Below each of a drone's motors sits its speed controller. This part encloses it and forms the lower half of the clamp on the arm. Datum: the rotor's axis in the arm's plane, x outward, z up.

- Arm: 35 mm round carbon tube, ending at x = −49.
- The upper half has a 92 mm round head and a 45 mm neck back to x = −94. Four M3 screws come down from it at x = −86 and −77, y = ±23.5, to z = −6.
- A 3 mm pin crosses tube and both halves at x = −71.
- A guard below is held by two M3 screws into the upper half, at radius 40.5 mm, ±38° from +x.
- Controller: 54 × 44 × 14 mm, its length along x and centred at x = −4, potted, 80 A peak; it must shed its heat. Leads 3.6 mm thick lie on it, below a turning screw that reaches z = 0.
- A lamp with a 12 mm spigot hangs at x = −47.
- Thrust: 150 N up at the axis. Rain.
- 18,000 a year.

Heat settles the material. A plastic tub would insulate the potted controller, so this one is die-cast in aluminium A380, with 2.5 mm walls and seven cooling ribs under the floor.

Depth follows from the stack. The floor's inner face is at z = −23.5; 14 mm of controller and 3.6 mm of lead leave nearly 6 mm below the turning screw. The tub is 26 mm deep without its ribs, and its sides draft 2°.

The neck becomes a half-round saddle for the tube. Its ears are 7 mm thick, which gives the clamp screws 6 mm of thread, twice their diameter. The guard's screws pass through columns tied to the wall, so tightening them can't dent the floor.

Water that gets in leaves by a 3 mm drain at x = 30, beyond the controller's end. Screw, pin and drain holes are drilled in a jig after casting, and the part is painted.

The part in FreeCAD (millimetres):

```python
"""Controller housing."""

import math

import FreeCAD as App
import Part
from FreeCAD import Vector

CLEAR = {3: 3.4, 4: 4.5, 5: 5.5}
TUBE = 35
POD_R, POD_NECK, POD_TAIL, POD_WALL = 46, 22.5, -94, 2.5
HOUSING_DEPTH = 26
EAR_T = 7
TUB_TAIL = -62
POD_PIN_X = -71
POD_PIN_D = 3
CLAMP_SCREWS = [(x, y) for x in (-86, -77) for y in (-23.5, 23.5)]
GUARD_SCREW_R, GUARD_SCREW_ANGLE = 40.5, 38
NAV_LAMP_X, NAV_LAMP_HOLE = -47, 12
DRAIN_X = 30
DRAIN_D = 3


def tan(degrees):
    return math.tan(math.radians(degrees))


def polar(r, degrees):
    return r * math.cos(math.radians(degrees)), r * math.sin(math.radians(degrees))


def line(a, b):
    return Part.LineSegment(a, b).toShape()


def arc(a, b, c):
    return Part.Arc(a, b, c).toShape()


def slot(length, width, z):
    """A slot along x, with length between the centres of its ends."""
    a, r = length / 2, width / 2
    return Part.Wire([
        line(Vector(-a, -r, z), Vector(a, -r, z)),
        arc(Vector(a, -r, z), Vector(a + r, 0, z), Vector(a, r, z)),
        line(Vector(a, r, z), Vector(-a, r, z)),
        arc(Vector(-a, r, z), Vector(-a - r, 0, z), Vector(-a, -r, z)),
    ])


def slot_block(length, width, depth, taper):
    """A drafted slot from z = 0 down; a positive taper narrows it."""
    return Part.makeLoft(
        [slot(length, width, 0), slot(length, width - 2 * depth * tan(taper), -depth)], True, True)


def tube_x(r, start, end):
    """A cylinder round x."""
    return Part.makeCylinder(r, end - start, Vector(start, 0, 0), Vector(1, 0, 0))


def hole(d, at, depth):
    """A drill from z = 0 down."""
    return Part.makeCylinder(d / 2, depth, Vector(at[0], at[1], -depth))


def fillet_bottom(shape, z, r):
    return shape.makeFillet(r, [e for e in shape.Edges if abs(e.CenterOfMass.z - z) < 1e-3])


GUARD_SCREWS = [polar(GUARD_SCREW_R, s * GUARD_SCREW_ANGLE) for s in (-1, 1)]


def pod_outline(z, grown, tail):
    """A round head that flows into the neck, which ends at x = tail."""
    head, neck, end = POD_R + grown, POD_NECK + grown, tail - grown
    flow, corner = 25 - grown, 4 + grown
    angle = math.degrees(math.asin((neck + flow) / (head + flow)))
    flow_x, flow_y = polar(head + flow, 180 - angle)
    corner_dx, corner_dy = polar(corner, 135)
    flow_dx, flow_dy = polar(flow, -(90 + angle) / 2)
    side = [
        (end, neck - corner),
        (end + corner + corner_dx, neck - corner + corner_dy),
        (end + corner, neck),
        (flow_x, neck),
        (flow_x + flow_dx, flow_y + flow_dy),
        polar(head, 180 - angle),
    ]
    a = [Vector(x, y, z) for x, y in side]
    b = [Vector(x, -y, z) for x, y in side]
    return Part.Wire([
        line(b[0], a[0]),
        arc(a[0], a[1], a[2]),
        line(a[2], a[3]),
        arc(a[3], a[4], a[5]),
        arc(a[5], Vector(head, 0, z), b[5]),
        arc(b[5], b[4], b[3]),
        line(b[3], b[2]),
        arc(b[2], b[1], b[0]),
    ])


def pod_form(z, grown, tail, draft):
    return Part.makeLoft(
        [pod_outline(0, grown, tail), pod_outline(z, grown - abs(z) * tan(draft), tail)], True, True)


def saddle(end, thick):
    """Half of the tube clamp with its ears, below the arm plane."""
    r = TUBE / 2 + POD_WALL
    x1, x2, depth = POD_TAIL + 0.1, end - 0.1, r + 1
    draft = depth * tan(1.5)
    profile = Part.makePolygon([
        Vector(x1, -1.5 * r, 0),
        Vector(x2, -1.5 * r, 0),
        Vector(x2 - draft, -1.5 * r, -depth),
        Vector(x1 + draft, -1.5 * r, -depth),
        Vector(x1, -1.5 * r, 0),
    ])
    keep = Part.Face(profile).extrude(Vector(0, 3 * r, 0))
    half = tube_x(r, POD_TAIL, end).common(keep)
    first, last = CLAMP_SCREWS[0][0], CLAMP_SCREWS[2][0]
    ears = [slot_block(last - first, 9, thick, 2).translated(Vector((first + last) / 2, y, 0))
            for _, y in CLAMP_SCREWS[:2]]
    return half.multiFuse(ears + [pod_form(-thick, 0, POD_TAIL, 2)]).removeSplitter()


def screw_columns(width):
    """Columns for the guard screws, tied to the wall."""
    column = slot_block(10, width, HOUSING_DEPTH, -2).translated(Vector(GUARD_SCREW_R + 5, 0, 0))
    return [column.rotated(Vector(0, 0, 0), Vector(0, 0, 1), a)
            for a in (-GUARD_SCREW_ANGLE, GUARD_SCREW_ANGLE)]


def housing_room():
    floor = POD_WALL - HOUSING_DEPTH
    room = fillet_bottom(pod_form(floor, -POD_WALL, TUB_TAIL, 2.5), floor, 0.4)
    room = room.cut(screw_columns(6))
    return room.fuse(tube_x(TUBE / 2, POD_TAIL - 2, TUB_TAIL + 6)).removeSplitter()


def housing_casting():
    casting = fillet_bottom(pod_form(-HOUSING_DEPTH, -0.2, TUB_TAIL, 2), -HOUSING_DEPTH, 2)
    casting = casting.fuse(saddle(TUB_TAIL + 2, EAR_T)).removeSplitter()
    # cooling ribs
    rib = slot_block(52 - 2.6, 2.6, 2.5, 5)
    ribs = [rib.translated(Vector(-6, 7 * i, -HOUSING_DEPTH)) for i in range(-3, 4)]
    casting = casting.multiFuse(ribs).removeSplitter()
    casting = casting.cut(housing_room())
    lamp_r = NAV_LAMP_HOLE / 2
    lamp = Part.makeCone(lamp_r, lamp_r + POD_WALL * tan(5), POD_WALL,
                         Vector(NAV_LAMP_X, 0, -HOUSING_DEPTH))
    return casting.cut(lamp)


holes = [hole(3, at, EAR_T) for at in CLAMP_SCREWS]
holes += [hole(CLEAR[3], at, HOUSING_DEPTH) for at in GUARD_SCREWS]
holes.append(hole(DRAIN_D, (DRAIN_X, 0), HOUSING_DEPTH))
holes.append(hole(POD_PIN_D, (POD_PIN_X, 0), TUBE))

result = housing_casting().cut(holes).removeSplitter()
Part.show(result)
```
